On a mobile robot's lift, a carriage moves up and down inside a column and reaches out with two arms. This part joins those arms to the bracket of the shelf that carries a robot arm. Origin: centre line, at the shelf's underside; z up, in mm.

- Behind: the carriage's arms, from x = 47.5 to 60 on both sides, with M6 threads at x = ±54, z = −11, −35 and −59.
- In front: two ribs, 10 thick, at x = ±43, with M6 threads in their ends at z = −26 and −46.
- Also in front: a cable socket with M3 screws at (−12, −11) and (12, −39), seen from the front.
- Load: 600 N down, 76 ahead of the carriage's arms.
- Fully lowered, the shelf's underside is 101 above a deck. Leave at least 25 for a finger.

Yearly need: 100.

The ribs stand 11 mm inside the carriage's screws, so the load crosses the plate over a very short way. The moment is 600 × 0.076 = 46 N m. Taken about the lower edge, the top pair of M6 screws sees about 270 N each. Strength isn't the question; flatness and threads are.

A 10 mm plate of 6061-T6 gives room to sink the ribs' M6 heads in the back, where the plate lies against the carriage's arms. It also holds the socket's M3 threads. The six carriage screws go in from the front, so the finished bracket comes off in one piece.

The plate ends 71 below the shelf, which leaves 30 mm above the deck. It is 134 wide, and narrows to 122 at the top.

The outline is flat, so it is laser-cut, then drilled in a jig, tumbled and anodised.

The part in FreeCAD (millimetres):

```python
"""Face plate. Here z counts from the floor, so the brief's origin, the shelf's underside, is at z = 461; the back, against the carriage's arms, is at y = -60."""

import FreeCAD as App
import Part
from FreeCAD import Vector

PY = Vector(0, 1, 0)
NY = Vector(0, -1, 0)
SIDES = (-1, 1)
CLEAR = {3: 3.4, 4: 4.5, 5: 5.5, 6: 6.6, 8: 9.0}  # ISO 273 medium
SUNK_HEAD = 2.24  # ISO 10642: head over thread
WEB_T = 10
CARRIAGE_Z = 470
CARRIAGE_L = 160
WING_XS = (47.5, 60)
WING_YS = (-45, -60)
WING_SCREW_X = 54
WING_SCREW_ZS = (402, 426, 450)
SHELF_Z = 461
FACE_W, FACE_Z, FACE_SHOULDER_Z = 134, CARRIAGE_Z - CARRIAGE_L / 2, 438  # fully down, all hard edges stay 30 above the deck (ISO 13854: 25 for a finger)
RIB_X = 43
RIB_SCREW_ZS = (415, 435)
SOCKET_Z = 436
SOCKET_SCREWS = [(-12, 14), (12, -14)]


def drilled(shape, points, out, d, depth):
    return shape.cut([Part.makeCylinder(d / 2, depth, Vector(*p), -out) for p in points])


def led_in(shape, points, out, d, size):
    return shape.cut([Part.makeCone(d / 2 + size, d / 2, size, Vector(*p), -out) for p in points])


def countersunk(shape, points, out, m, through):
    shape = drilled(shape, points, out, CLEAR[m], through)
    return led_in(shape, points, out, CLEAR[m], (SUNK_HEAD * m - CLEAR[m]) / 2)


def both_halves(right):
    """A symmetric outline from its right half."""
    return [*right, *[(-x, y) for x, y in reversed(right) if x]]


def make_face_plate():
    back = WING_YS[1]
    plan = both_halves([(FACE_W / 2, FACE_Z), (FACE_W / 2, FACE_SHOULDER_Z), (WING_XS[1] + 1, SHELF_Z)])
    points = [Vector(x, back, z) for x, z in plan]
    plate = Part.Face(Part.makePolygon(points + points[:1])).extrude(NY * WEB_T)
    corners = [
        e for e in plate.Edges
        if abs(abs(e.CenterOfMass.x) - FACE_W / 2) < 1e-4 and abs(e.CenterOfMass.z - FACE_Z) < 1e-4
    ]
    plate = plate.makeFillet(1, corners)
    plate = drilled(plate, [(s * WING_SCREW_X, back, z) for s in SIDES for z in WING_SCREW_ZS], PY, CLEAR[6], WEB_T)
    plate = countersunk(plate, [(s * RIB_X, back, z) for s in SIDES for z in RIB_SCREW_ZS], PY, 6, WEB_T)
    plate = drilled(plate, [(x, back, SOCKET_Z + z) for x, z in SOCKET_SCREWS], PY, 3, WEB_T)
    return plate


result = make_face_plate()
Part.show(result)
```
